Design the inner half of a toy robot's right foot. It hides a driven gear case and holds one end of a roller's pin. Datum: the wheel axle at the foot's seam; depths run inward.

- Gear case: 11.1 deep, but 14.1 round its motor, from 49.5 to 21.7 ahead. Its underside is 9.5 below. Its 3 x 2.8 pegs stand at 18.5 ahead (shoulder 11.1 deep) and at 14.1 behind, 4.8 below (shoulder 5.35).
- Wheel: 22 across, 11.6 to 14.8 deep; hub to 16.5. The floor is 11 below.
- Roller: 7 across, 12 wide, on a 2 x 20 pin centred on the seam, 53.4 ahead and 7.5 below.
- Links: from pivots 20.5 and 4.5 ahead, 15 up; they swing ±10 degrees, 5.5 to 10.9 deep with their pins' heads.
- Outer half: bosses for 2.3 x 8 tapping screws, with 4.2 x 1.2 spigots, at 60.9 ahead, 4.7 below, and 14.9 behind, 4 up.
- The leg's skirt hangs 21.5 deep.

Pulls of 90 N on the foot are shared with the outer half. Yearly: 200,000.

The foot needs a glossy, tough cover with exact seats for a case and a pin, so it is injection-moulded ABS with a 1.6 wall.

The case's pegs carry the shell. The front socket is a round 3.15 hole, and the rear one is a slot 0.5 longer, so two mouldings that shrink differently still go together. A pull of 90 N in line with the leg acts midway between the links' pivots, 12.5 ahead. Of the four pegs, the two front ones then take 90 x 26.6 / 32.6 = 73 N, about 37 N each, and the rear ones about 8 N each. Ribs 3.6 wide tie the rear socket and the toe's screw tube to the sole.

The sole lies 1.5 above the floor and is open under roller, case and wheel. The top is open for the links, 11.3 deep, which clears the pins' heads.

The roller's pin sits in a blind 2.15 hole, 10.3 deep from the seam, so closing the foot traps it. The face round the hole is 6.3 deep and leaves the roller 0.3 of play.

The screws' heads lie in pockets that run out to toe and heel, since closed ones there would leave a feather edge. Sole and side meet inside with a 0.8 radius.

CAD program (CadQuery, mm):

```python
"""Right foot inner.

u (X) runs to the rear, v (Y) up from the floor and h (Z) inward from the seam.
The brief's datum, the wheel axle at the seam, lies at u 13.5, v 11, h 0.
"""

import math
import cadquery as cq

WALL = 1.6
RIB_DRAFT = 0.7  # on ribs and bosses, and in bores
SIDE_DRAFT = 2.0  # of a sculpted side at the parting
SHUT_OFF = 3.0  # of an opening's edge in a side wall, where the cavity's steel shuts on the core's
SINK = 0.5  # a sculpted body starts this far under the parting, and is trimmed there last
FIT = 0.15  # on the diameter, in the holes for spigots, pegs and the roller's pin; a side, where the sole opens before the roller
RUN = 0.3  # between moulded pieces that move
CLOSE = 0.1  # half of it lies between each peg's shoulder and its socket
LEAD_IN = 0.3

FOOT_X = 34
SOLE_Z, HEEL_U = 1.5, 34
FOOT_ROWS = (
    (SOLE_Z, -50.6, 33.2, 20),
    (3.4, -51.8, HEEL_U, 21),
    (7, -51, HEEL_U, 21),
    (12.4, -48.4, 33, 20.3),
    (16, -45, 31.8, 19.7),
    (21.7, -38.4, 28.2, 18.4),
    (25.2, -30.6, 23.6, 15.4),
    (27.4, -20, 17, 11),
    (28.2, -11, 10, 6.4),
)
FOOT = [(toe, v, heel, v, h, 0.82 - v / 300) for v, toe, heel, h in FOOT_ROWS]  # ribs: both ends, height, fullness
RIDGE, FAR = 0.54, 0.97
SOLE_LINE = ((-54, 4.8), (36, 4.8))
INSTEP, INSTEP_H, INSTEP_DEPTH = ((-26, 0), (-22, 4.4), (16, 4.4), (20, 0)), 17.5, 0.5  # the sole's edge is set back between ball and heel
FOOT_RIVET = (-17, 19)
TOE_LINES = (
    ((-54, 12.2), (-21, 10.4), (-15, 15), (-13, 24)),
    ((-52, 16), (-33, 15), (-30.5, 13.6), (-21.6, 17.2), (-19.4, 24.6)),
)
HEEL_LINES = (((36, 14.4), (22, 13), (16, 7.6)), ((35, 20.6), (19, 18.6), (12, 12)))
CLEAR = 2.5
POCKET_D, TUBE_D, SEAT = 4.9, 7.2, 3
SPIGOT_D, SPIGOT_H = 4.2, 1.2
TALL = 36  # above every half shell
FOOT_SCREWS = ((-47.4, 6.3), (28.4, 15))
RUN_OUT, FOOT_RUN_OUT_H = 4.2, 5  # so wide, and from that height, the screws' pockets run out to toe and heel
LINK_X = 24.5
LINK_T = 4
END_PLAY = 0.15
PINION_TIP = 3.5
CENTRES = 10.2  # from the wheel axle to the gear shaft ahead of it
WHEEL_D = 22
WHEEL_WIDE = 3.2
AXLE = (13.5, WHEEL_D / 2)
GEAR_SHAFT = (AXLE[0] - CENTRES, AXLE[1])
CASE_H = 11.1
CASE_WALL = 1.2
WHEEL_HUB_W = CASE_H + 0.2  # the axle's end bottoms in the wheel, whose hub then stands here
WHEEL_W = WHEEL_HUB_W + RUN + WHEEL_WIDE / 2
MOTOR_LENGTH = 25
MOTOR_SHAFT = 9
MOTOR_FACE = GEAR_SHAFT[0] - PINION_TIP - 0.35 - MOTOR_SHAFT
LUG_H = FOOT_X - LINK_X - LINK_T - END_PLAY
CASE_PEGS = {(-5, AXLE[1]): CASE_H, (27.6, 6.2): LUG_H}
CASE_PEG_D = 3
PEG_TRAVEL = 0.5  # the rear peg's socket is a slot, longer by so much toward the front one
ROLLER_D = 7
ROLLER_WIDE = 12
ROLLER_PIN_D = 2
ROLLER_PIN_LENGTH = 20
ROLLER = (-39.9, ROLLER_D / 2)
FOOT_OPENING = (-18.6, 15, 22.6, 11.3)  # for the links: u from and to, its foot, h
UP = cq.Vector(0, 0, 1)


def slope(degrees):
    return math.tan(math.radians(degrees))


def trim(top=0.0):
    """All that lies under the parting, or under another height."""
    return cq.Workplane().box(400, 400, 60, centered=False).translate((-200, -100, top - 60))


def flowing(ribs):
    """The form's length, and its rib at any place along it, on curves that never overshoot the given ribs."""

    def points(r):
        a, b = cq.Vector(r[0], r[1], -SINK), cq.Vector(r[2], r[3], -SINK)
        return a, b, cq.Vector(r[0] + (r[2] - r[0]) * RIDGE, r[1] + (r[3] - r[1]) * RIDGE, r[4])

    pairs = list(zip(ribs, ribs[1:]))
    steps = [max((p - q).Length for p, q in zip(points(a), points(b))) for a, b in pairs]
    rates = [[(y - x) / step for x, y in zip(a, b)] for (a, b), step in zip(pairs, steps)]
    leans = [rates[0]]
    for a, b in zip(rates, rates[1:]):
        leans.append([2 * p * q / (p + q) if p * q > 0 else 0 for p, q in zip(a, b)])
    leans.append(rates[-1])
    starts = [sum(steps[:k]) for k in range(len(steps) + 1)]

    def at(s):
        k = sum(s > start for start in starts[1:-1])
        t = min(max((s - starts[k]) / steps[k], 0), 1)
        past = s - starts[k] - t * steps[k]
        r = [
            (1 + 2 * t) * (1 - t) ** 2 * a
            + t * t * (3 - 2 * t) * b
            + t * (1 - t) * steps[k] * ((1 - t) * p - t * q)
            + past * (q if t else p)
            for a, b, p, q in zip(ribs[k], ribs[k + 1], leans[k], leans[k + 1])
        ]
        return (*points(r), r[5])

    return starts[-1], at


def arch(a, b, crown, full):
    foot, edges = a + (b - a) * RIDGE, []
    rise = crown - foot
    for end, k in ((a, full), (b, FAR)):
        lean = (foot - end).normalized() * min(rise.Length * k * slope(SIDE_DRAFT), (foot - end).Length / 5)
        shoulder = crown + (end - foot) * k - rise * (slope(SIDE_DRAFT) / 2)
        edges.append(cq.Edge.makeBezier([end, end + rise * k + lean, shoulder, crown]))
    return cq.Wire.assembleEdges([*edges, cq.Edge.makeLine(a, b)])


def body(grow=0.0):
    """The solid of the foot, grown all round by so much; shrunk by the wall, it is the room inside."""
    length, at = flowing(FOOT)

    def guide(i, s):
        rib, way = at(s), at(s + 0.3)[i] - at(s - 0.3)[i]
        out = UP if i == 2 else rib[i] - rib[1 - i]
        return rib[i], way / 0.6, (out - way * (out.dot(way) / way.dot(way))).normalized()

    def overrun(i, s, sign):
        (a, b, *_), (point, way, out) = at(s), guide(i, s)
        face = (b - a).cross(UP).normalized()
        face = face * math.copysign(1, sign * face.dot(guide(2, s)[1]))
        return (grow * (1 - out.dot(face)) - point.z * slope(SIDE_DRAFT) * (i == 2)) / max(abs(way.dot(face)), 0.3)

    spans = [(-overrun(i, 0, -1), length + overrun(i, length, 1)) for i in range(3)]
    count, arches = min(max(round(length / 2.5), 10), 30), []
    for k in range(count + 1):
        stations = [first + (last - first) * k / count for first, last in spans]
        corners = [point + out * grow for point, _, out in (guide(i, s) for i, s in enumerate(stations))]
        arches.append(arch(*corners, at(stations[2])[3]))
    return cq.Workplane(obj=cq.Solid.makeLoft(arches)).cut(trim(-SINK / 2))


def reach(part, at):
    """How high a part's face lies over a point of the parting."""
    ray = cq.Edge.makeLine(cq.Vector(*at, 0), cq.Vector(*at, TALL))
    return max(vertex.Z for vertex in ray.intersect(part.val()).Vertices())


def facets(*sections):
    """A solid of flat facets between polygons in space."""
    wires = [cq.Wire.makePolygon(points, close=True) for points in sections]
    return cq.Workplane(obj=cq.Solid.makeLoft(wires, True))


def prism(outline, h0, h1):
    """An outline drawn up from h0 to h1. It has its size at the parting and widens upward."""
    corners = [cq.Vector(p) for p in outline]
    sides = list(zip(corners, corners[1:] + corners[:1]))
    turn = math.copysign(1, sum(p.cross(q).z for p, q in sides))
    inward = [UP.cross(q - p).normalized() * turn for p, q in sides]
    mitres = [(a + b) / max(1 + a.dot(b), 0.4) for a, b in zip(inward[-1:] + inward, inward)]
    return facets(*([p - m * (h * slope(RIB_DRAFT)) + UP * h for p, m in zip(corners, mitres)] for h in (h0, h1)))


def line(*points, width=0.5):
    """The cutter for a panel line along a polyline."""
    spots = [cq.Vector(*p) for p in points]
    way = [(q - p).normalized() for p, q in zip(spots, spots[1:])]
    side = [UP.cross(a + b) / (1 + a.dot(b)) * (width / 2) for a, b in zip([way[0], *way], [*way, way[-1]])]
    rim = [p + s for p, s in zip(spots, side)] + [p - s for p, s in zip(spots, side)][::-1]
    return prism(rim, -1, 35)


def post(at, d, h0, h1):
    """A round pin, boss or hole, d across at h0; its draft widens it toward h1."""
    height = abs(h1 - h0)
    way = cq.Vector(0, 0, math.copysign(1, h1 - h0))
    return cq.Workplane(obj=cq.Solid.makeCone(d / 2, d / 2 + height * slope(RIB_DRAFT), height, cq.Vector(*at, h0), way))


def block(u0, u1, v0, v1, h0, h1, draft=RIB_DRAFT):
    """A rib or pocket with this outline at h0; a positive draft widens it toward h1."""
    return facets(
        *(
            [(u0 - e, v0 - e, h), (u1 + e, v0 - e, h), (u1 + e, v1 + e, h), (u0 - e, v1 + e, h)]
            for h, e in ((h0, 0), (h1, abs(h1 - h0) * slope(draft)))
        )
    )


def bore(at, d, mouth, floor, draft=0.0):
    """A hole with a lead-in at its mouth; a draft narrows it toward its floor."""
    way, r = math.copysign(1, floor - mouth), d / 2
    profile = [
        (0, mouth - way * 0.4),
        (r + LEAD_IN + 0.05, mouth - way * 0.4),
        (r + LEAD_IN + 0.05, mouth - way * 0.05),
        (r, mouth + way * LEAD_IN),
        (r - abs(floor - mouth) * slope(draft), floor),
        (0, floor),
    ]
    return cq.Workplane("XZ").polyline(profile).close().revolve(360, (0, 0), (0, 1)).translate((*at, 0))


def slotted(at, toward, d, travel, mouth, floor):
    """A drafted hole with a lead-in, drawn out by travel along the line to another point."""
    angle = math.degrees(math.atan2(toward[1] - at[1], toward[0] - at[0]))
    slots = []
    for h, grow in ((mouth - 0.05, LEAD_IN + 0.05), (mouth + LEAD_IN, 0), (floor, (mouth - floor) * slope(RIB_DRAFT))):
        wide = d + 2 * grow
        slots.append(cq.Workplane("XY", origin=(*at, h)).slot2D(travel + wide, wide, angle).val())
    return cq.Workplane(obj=cq.Solid.makeLoft(slots, True))


def dome(at, top, r):
    return cq.Workplane().sphere(r).rotate((0, 0, 0), (0, 1, 0), 90).translate((*at, top - r))


def run_out(at, wide, floor):
    """From a screw that lies close under the shell's front or rear, out through it: its pocket would leave a feather edge."""
    u, v = at
    return block(*sorted((u, u + math.copysign(8, u))), v - wide / 2, v + wide / 2, floor, TALL)


# the skin, with its panel lines
foot = body()
skin = foot
panel = body(-0.35)
for points in (SOLE_LINE, *TOE_LINES, *HEEL_LINES):
    skin = skin.cut(line(*points).cut(panel))
skin = skin.cut(prism(INSTEP, INSTEP_H, 30).cut(body(-INSTEP_DEPTH).translate((0, -WALL / 2, 0))))  # the sole keeps its wall
skin = skin.union(dome(FOOT_RIVET, reach(foot, FOOT_RIVET) + 0.6, 2.4))
skin = skin.union(post(ROLLER, ROLLER_PIN_D + 2.8, ROLLER_PIN_LENGTH / 2 + WALL, -1))

# the outside, with pockets for the screws' heads
outside = skin.cut(trim())
for at in FOOT_SCREWS:
    outside = outside.cut(post(at, POCKET_D, SEAT, TALL))
for at in FOOT_SCREWS:
    outside = outside.cut(run_out(at, RUN_OUT, FOOT_RUN_OUT_H))

# the room inside
nose, sole, chord = MOTOR_FACE - MOTOR_LENGTH - CASE_WALL - RUN, (SOLE_Z - 1, SOLE_Z + 2.6), 8.8
(front, tail), socket = CASE_PEGS, CASE_PEG_D + 2.4
tail_u, tail_v = tail
toe_u, toe_v = FOOT_SCREWS[0]

inside = body(-WALL).faces("<Y").edges("not <Z").fillet(WALL / 2)  # where the sole meets the side
for at in FOOT_SCREWS:
    inside = inside.cut(post(at, TUBE_D, -1, TALL))  # tubes round the heads' pockets
inside = inside.cut(post(ROLLER, ROLLER_PIN_D + 2.2, ROLLER_WIDE / 2 + RUN, TALL))
for at, face in CASE_PEGS.items():
    inside = inside.cut(post(at, socket + PEG_TRAVEL * (at == tail), face + CLOSE / 2, TALL))
inside = inside.cut(block(toe_u - 1.8, toe_u + 1.8, SOLE_Z, toe_v, -1, TALL))  # ties the toe's boss to the sole
inside = inside.cut(block(tail_u - 1.8, tail_u + 1.8, SOLE_Z, tail_v, LUG_H + 0.5, TALL))  # and the heel's socket
for at in FOOT_SCREWS:
    inside = inside.cut(run_out(at, TUBE_D - 0.5, -1))

inside = inside.union(block(*FOOT_OPENING[:3], 31, -1, FOOT_OPENING[3], -SHUT_OFF))
for u0, u1, h in (
    (ROLLER[0] - ROLLER_D / 2 - FIT, nose + 1, ROLLER_WIDE / 2 + RUN - 0.05),
    (nose, AXLE[0], CASE_H + RUN),
    (AXLE[0] - chord, AXLE[0] + chord, WHEEL_W + WHEEL_WIDE / 2 + 1),
):
    inside = inside.union(block(u0, u1, *sole, h, -1, SHUT_OFF))  # the sole is open for the roller, the gear case and the wheel
inside = inside.cut(trim())

for at in FOOT_SCREWS:
    inside = inside.union(bore(at, SPIGOT_D + FIT, 0, SPIGOT_H))
    inside = inside.union(
        cq.Workplane("XY", origin=(*at, SPIGOT_H - 0.2)).circle(CLEAR / 2).extrude(SEAT + 0.1 - (SPIGOT_H - 0.2))
    )
for at, face in CASE_PEGS.items():  # behind each peg, its socket is cored up to the wall
    depth = face + CLOSE / 2, reach(skin, at) - WALL - 1
    if at == tail:
        inside = inside.union(slotted(at, front, CASE_PEG_D + FIT, PEG_TRAVEL, *depth))
    else:
        inside = inside.union(bore(at, CASE_PEG_D + FIT, *depth, RIB_DRAFT))
inside = inside.union(bore(ROLLER, ROLLER_PIN_D + FIT, ROLLER_WIDE / 2 + RUN, ROLLER_PIN_LENGTH / 2 + RUN, RIB_DRAFT))

result = outside.cut(inside)
```
